Middle section of a model-aircraft servo's case, locating motor, gears and sensor. Heights run from the servo's underside, y from its middle toward the lead.

- Outer walls from 2.0 to 23.8, inside a 39 x 19 mm cut-out. Four 2 mm screws pass through on 14 x 33.9.
- Motor, y −9.7: 16 x 15, face at 18.1, boss 6.15, pinion and shaft up to 22.1, 2 mm index hole in its face at x 4.6, y −13.5.
- Gear on a 1.5 mm pin above the motor: rests at 25.7, hollow below, 8.0 across.
- Gear on a 1.5 mm pin, y −0.7: rests at 20.0, meshes with the pinion.
- Output gear, y 9.8: rests at 23.2, bore 4.88 x 2.6 deep, up to 85 N sideways.
- Sensor below it: 9 mm square, underside at 12.9, screws 12.6 apart, 3 mm shaft rising through.
- Board: top at 3.1, 14.4 wide.
- Grommet in the rear wall: 5.8 x 3.5.
- Gear seats within 0.03 mm; 50,000 a year.

The motor, the sensor and the gears' lower seats hang on one deck, 1.4 mm thick, so a single moulding in PA6-GF30 sets their centres. It is cored from both sides of that deck, with 0.5 degrees of draft.

The upper gear's pin has to stand over the motor pinion. A tapered bridge, open toward the neighbouring gear, carries it and fits inside the upper gear's 8 mm hollow.

The motor's boss centres in a 6.2 mm hole. Six crush ribs grip the can, and a 1.8 mm peg enters the index hole so the motor seats one way only.

The output gear turns on a hollow boss, 4.8 mm outside, with the sensor's shaft inside. At 85 N, acting 1.1 mm above its shoulder, the boss sees about 11 MPa in bending at that shoulder. Three ribs brace its foot. The shoulder is cut away on one side to clear the gear at y −0.7.

The notch in the rear wall is 0.5 mm narrower than the grommet, so it squeezes the lead.

CAD program (CadQuery, mm):

```python
"""Middle case."""

from math import radians, tan

import cadquery as cq

LENGTH = 38.3
WIDTH = 18.4
CORNER_R = 1.5
LOW_SEAM, TOP_SEAM = 2.0, 23.8
DRAFT = 0.5
LEAN = tan(radians(DRAFT))
WALL = 1.05
LEAD_IN, ROOT_R = 0.3, 0.3  # chamfer of bores, and radius of inside corners
SCREW_X = 14.0
SCREW_Y = 33.9
SCREW_PITCH = 0.6
PILOT_D = 1.65
CLEAR_D = 2.2
COLUMN_R = 2.0
CLEAR_WAIST = 13.0  # the height at which the two tapers of a screw hole meet
STAGE_1 = (9, 51, 0.3, 0.45, 20)
STAGE_4 = (10, 25, 0.6, 0.2, 25)
OUTPUT_Y = 9.8
CENTRE_Y = OUTPUT_Y - (STAGE_4[0] + STAGE_4[1]) * STAGE_4[2] / 2
MOTOR_Y = CENTRE_Y - (STAGE_1[0] + STAGE_1[1]) * STAGE_1[2] / 2
FACE_1 = 0.9
FACE_2 = 1.5
GEAR_GAP = 0.4
GEAR_1_Z = 20.0
GEAR_2_Z = GEAR_1_Z + FACE_1 + GEAR_GAP
GEAR_3_Z = GEAR_2_Z + FACE_2 + GEAR_GAP  # the output gear's underside as well
PIN_D = 1.5
PIN_BOSS_D = 3.6
CENTRE_PIN_Z = 18.5
END_PIN_Z = 23.9
DRUM_CEILING = 25.7
JOURNAL_D = 4.8
JOURNAL_L = 2.6
THRUST_D = 6.6
OUTPUT_ROOM_D = 16.5
RIB_T = 0.9
MOTOR_D = 16.0
MOTOR_L = 15.0
MOTOR_EDGE_R = 0.6
INDEX_AT = (4.6, -3.8)
DECK_Z, DECK_TOP = 18.1, 19.5
MOTOR_BORE, CRUSH_RIBS, CRUSH_R, CRUSH_NIP, CRUSH_L = 16.1, 6, 0.6, 0.04, 3.0  # the motor's ribbed pocket
PEG_D, PEG_H = 1.8, 0.8  # clocks the motor by its odd hole
BRIDGE_D, BRIDGE_BORE, BRIDGE_ROOF_D, BRIDGE_EDGE = 8.2, 6.2, 4.4, 0.8  # the end pin's bridge over the pinion
BRIDGE_Z = 22.6
BRIDGE_T = 1.0
DECK_RIB_H, LEDGE_X, LEDGE_PITCH = 3.3, 6.4, 6.6
POT_W = 9.0
POT_H = 5.0
POT_GAP = 0.2
POT_PILOT_D = 6.0
POT_PILOT_H = 0.7
POT_SHAFT_D = 3.0
POT_FLANGE_T = 1.0
POT_SCREW_SPAN = 12.6
POT_SCREW_L = 5.0
POT_BOSS_D = 4.0
POT_Z = DECK_Z - POT_GAP - POT_H
POT_SEAT_Z = POT_Z + POT_FLANGE_T
BOARD_TOP = DECK_Z - MOTOR_L
NECK_W = 5.8
NECK_H = 3.5
NECK_R = 0.8
NECK_SQUEEZE = 0.25
SCREW_PLACES = [(x * SCREW_X / 2, y * SCREW_Y / 2) for x in (-1, 1) for y in (-1, 1)]
POT_SCREW_PLACES = [(0, OUTPUT_Y + side * POT_SCREW_SPAN / 2) for side in (-1, 1)]
ROOM_INSET = (WIDTH - MOTOR_BORE) / 2  # of the inner walls, under the deck
MOUTH_INSET = ROOM_INSET - (DECK_Z - LOW_SEAM) * LEAN  # and at the lower seam


def case_plan():
    """The case's outline."""
    return cq.Sketch().rect(WIDTH, LENGTH).vertices().fillet(CORNER_R).reset()


def room_plan(inset, column_r=COLUMN_R):
    """The room between the walls and the four screw columns."""
    x, y = SCREW_X / 2 - column_r + 0.1, SCREW_Y / 2 - column_r + 0.1
    return (
        cq.Sketch()
        .rect(WIDTH - 2 * inset, LENGTH - 2 * inset)
        .push([(i * SCREW_X, j * SCREW_Y) for i in (-1, 1) for j in (-1, 1)])
        .rect(SCREW_X + 2 * column_r, SCREW_Y + 2 * column_r, mode="s")
        .reset()
        .vertices(cq.selectors.BoxSelector((-x, -y, -1), (x, y, 1)))  # the columns' corners
        .fillet(column_r)
        .reset()
    )


def gear_room_plan(column_r):
    """The gears' room at the upper seam, relieved round the output gear."""
    return room_plan(WALL, column_r).push([(0, OUTPUT_Y)]).circle(OUTPUT_ROOM_D / 2).reset().clean()


def drafted_down(plan, top_z, foot_z, draft=DRAFT):
    """A plan carried down from one height to another, narrower by the draft."""
    depth = top_z - foot_z
    top = plan.faces().val().outerWire().moved(cq.Location((0, 0, top_z)))
    foot = top.offset2D(-depth * tan(radians(draft)), "intersection")[0].moved(cq.Location((0, 0, -depth)))
    return cq.Workplane(obj=cq.Solid.makeLoft([top, foot]))


def cone(foot_r, top_r, height, foot):
    """An upright cone on the centre of its foot."""
    return cq.Workplane(obj=cq.Solid.makeCone(foot_r, top_r, height, cq.Vector(*foot)))


def cylinder(r, height, foot):
    """An upright cylinder on the centre of its foot."""
    return cq.Workplane("XY", origin=foot).circle(r).extrude(height)


def pinion_room():
    """The way for the motor's boss and pinion, through the deck and up under the bridge."""
    return cylinder(BRIDGE_BORE / 2, DECK_TOP - DECK_Z, (0, MOTOR_Y, DECK_Z)).union(
        cone(BRIDGE_BORE / 2, BRIDGE_ROOF_D / 2, BRIDGE_Z - DECK_TOP, (0, MOTOR_Y, DECK_TOP))
    )


low_plan = (
    room_plan(MOUTH_INSET)
    .push([(0, MOTOR_Y - LENGTH / 2)])  # the front end is round, as the motor
    .rect(WIDTH, LENGTH, mode="s")
    .push([(0, MOTOR_Y)])
    .circle(WIDTH / 2 - MOUTH_INSET)
    .push([(x * (LEDGE_X + WIDTH / 2), OUTPUT_Y + y * LEDGE_PITCH / 2) for x in (-1, 1) for y in (-1, 1)])
    .rect(WIDTH, RIB_T - 0.1, mode="s")  # ribs that end in ledges for the board
    .reset()
    .clean()
)
room = cq.Workplane("XY", origin=(0, 0, LOW_SEAM)).placeSketch(low_plan).extrude(DECK_Z - LOW_SEAM, taper=DRAFT)

tie_l = POT_BOSS_D + RIB_T
seat_plan = (
    cq.Sketch()
    .push([(0, MOTOR_Y)])  # the motor's cradle
    .circle(MOTOR_BORE / 2 + RIB_T)
    .rect(WIDTH, MOTOR_BORE * 0.7)
    .push(POT_SCREW_PLACES)  # the potentiometer's two screw bosses, tied to cradle and wall
    .circle(POT_BOSS_D / 2)
    .push([(0, POT_SCREW_PLACES[0][1] - tie_l / 2)])
    .rect(RIB_T, tie_l)
    .push([(0, POT_SCREW_PLACES[1][1] + tie_l / 2)])
    .rect(POT_BOSS_D, tie_l)
    .push([(WIDTH / 2, OUTPUT_Y)])
    .rect(WIDTH, RIB_T)  # turned round, its pins' comb meets this rib
    .push([(0, OUTPUT_Y)])
    .rect(POT_W + POT_GAP, POT_W + POT_GAP, mode="s")
    .reset()
    .clean()
)
room = room.cut(cq.Workplane("XY", origin=(0, 0, POT_SEAT_Z)).placeSketch(seat_plan).extrude(POT_H, taper=-DRAFT))

r, edge = MOTOR_BORE / 2 - 0.01, MOTOR_EDGE_R / 2
motor_seat = (
    cq.Workplane("XZ", origin=(0, MOTOR_Y, 0))
    .polyline([(0, POT_Z), (r + POT_H * LEAN, POT_Z), (r, DECK_Z - edge), (r - edge, DECK_Z), (0, DECK_Z)])
    .close()
    .revolve(360, (0, 0, 0), (0, 1, 0))
)
board_room = (
    cq.Workplane("XY", origin=(0, 0, LOW_SEAM))
    .placeSketch(room_plan(MOUTH_INSET))
    .extrude(BOARD_TOP - LOW_SEAM, taper=DRAFT)
)
room = room.union(motor_seat).union(board_room)

# open toward gear 1
edge, top = MOTOR_Y + BRIDGE_EDGE, BRIDGE_Z + BRIDGE_T
bridge = (
    cone(BRIDGE_D / 2, BRIDGE_ROOF_D / 2 + RIB_T - 0.1, top - DECK_TOP, (0, MOTOR_Y, DECK_TOP))
    .cut(
        cq.Workplane("YZ")
        .polyline([(edge + 0.1, DECK_TOP), (CENTRE_Y, DECK_TOP), (CENTRE_Y, top), (edge, top)])
        .close()
        .extrude(WIDTH, both=True)
    )
    .union(cylinder(BRIDGE_ROOF_D / 2, BRIDGE_T, (0, MOTOR_Y, BRIDGE_Z)))
    .union(cylinder(PIN_BOSS_D / 2, DRUM_CEILING - BRIDGE_Z, (0, MOTOR_Y, BRIDGE_Z)))
)

case = drafted_down(case_plan(), TOP_SEAM, LOW_SEAM).cut(room)
case = case.cut(drafted_down(gear_room_plan(COLUMN_R - 0.1), TOP_SEAM, DECK_TOP))  # gear bay
case = case.edges(
    cq.selectors.BoxSelector((-WIDTH, -LENGTH, DECK_TOP - 0.01), (WIDTH, LENGTH, DECK_TOP + 0.01))
).fillet(ROOT_R)
case = case.union(
    cq.Workplane("XY", origin=(0, MOTOR_Y, DECK_Z))
    .polarArray(MOTOR_D / 2 - CRUSH_NIP + CRUSH_R, 180 / CRUSH_RIBS, 360, CRUSH_RIBS)
    .circle(CRUSH_R)
    .extrude(-CRUSH_L)
)
case = case.union(  # the motor seats one way only
    cylinder(PEG_D / 2, PEG_H, (INDEX_AT[0], MOTOR_Y + INDEX_AT[1], DECK_Z - PEG_H)).faces("<Z").edges().chamfer(LEAD_IN)
)
case = case.union(bridge).cut(pinion_room())
case = case.union(cylinder(PIN_BOSS_D / 2, GEAR_1_Z - DECK_TOP, (0, CENTRE_Y, DECK_TOP)))  # gear 1 runs on this boss
for y, foot, top in ((MOTOR_Y, END_PIN_Z, DRUM_CEILING), (CENTRE_Y, CENTRE_PIN_Z, GEAR_1_Z)):  # pin seats
    case = case.cut(cylinder(PIN_D / 2, top - foot, (0, y, foot)))

# hollow boss under the output gear, with three ribs
rib_l = (LENGTH - WALL) / 2 - OUTPUT_Y
rib_plan = (
    cq.Sketch()
    .push([(0, OUTPUT_Y)])
    .rect(WIDTH - WALL, RIB_T)
    .push([(0, OUTPUT_Y + rib_l / 2)])
    .rect(RIB_T, rib_l)
    .reset()
    .clean()
)
case = case.union(cq.Workplane("XY", origin=(0, 0, DECK_TOP)).placeSketch(rib_plan).extrude(DECK_RIB_H, taper=DRAFT))
thrust_plan = (  # the output gear's thrust shoulder, relieved for gear 1
    cq.Sketch()
    .push([(0, OUTPUT_Y)])
    .circle(THRUST_D / 2)
    .push([(0, OUTPUT_Y - JOURNAL_D / 4 - THRUST_D / 2)])
    .rect(WIDTH, THRUST_D, mode="s")
    .reset()
    .clean()
)
case = case.union(drafted_down(thrust_plan, GEAR_3_Z, DECK_TOP, -DRAFT))
case = case.union(cone(JOURNAL_D / 2 + 0.04, JOURNAL_D / 2, GEAR_3_Z - DECK_TOP, (0, OUTPUT_Y, DECK_TOP)))
case = case.union(
    cylinder(JOURNAL_D / 2, JOURNAL_L - GEAR_GAP, (0, OUTPUT_Y, GEAR_3_Z)).faces(">Z").edges().chamfer(LEAD_IN)
)
case = case.cut(
    cone(POT_SHAFT_D / 2 + 0.17, POT_SHAFT_D / 2 + 0.1, GEAR_3_Z + JOURNAL_L - DECK_Z, (0, OUTPUT_Y, DECK_Z))
)
case = case.cut(cylinder(POT_PILOT_D / 2 + 0.05, POT_PILOT_H - POT_GAP + 0.1, (0, OUTPUT_Y, DECK_Z)))
for x, y in POT_SCREW_PLACES:
    case = case.cut(cylinder(PILOT_D / 2, POT_SCREW_L - POT_FLANGE_T + SCREW_PITCH, (x, y, POT_SEAT_Z)))
    case = case.cut(cone(PILOT_D / 2 + LEAD_IN, PILOT_D / 2, LEAD_IN, (x, y, POT_SEAT_Z)))

for x, y in SCREW_PLACES:  # screw holes, cored from both ends
    case = case.cut(cone(CLEAR_D / 2, CLEAR_D / 2 + 0.1, TOP_SEAM - CLEAR_WAIST, (x, y, CLEAR_WAIST)))
    case = case.cut(cone(CLEAR_D / 2 + 0.1, CLEAR_D / 2, CLEAR_WAIST - LOW_SEAM, (x, y, LOW_SEAM)))

neck = (  # squeezes the grommet on the lead
    cq.Workplane("XY", origin=(0, LENGTH / 2 - WALL, LOW_SEAM))
    .box(NECK_W - 2 * NECK_SQUEEZE, 4 * WALL, NECK_H - NECK_SQUEEZE, centered=(True, True, False))
    .edges("|Y and >Z")
    .fillet(NECK_R - NECK_SQUEEZE)
)
case = case.cut(neck)

result = case
```
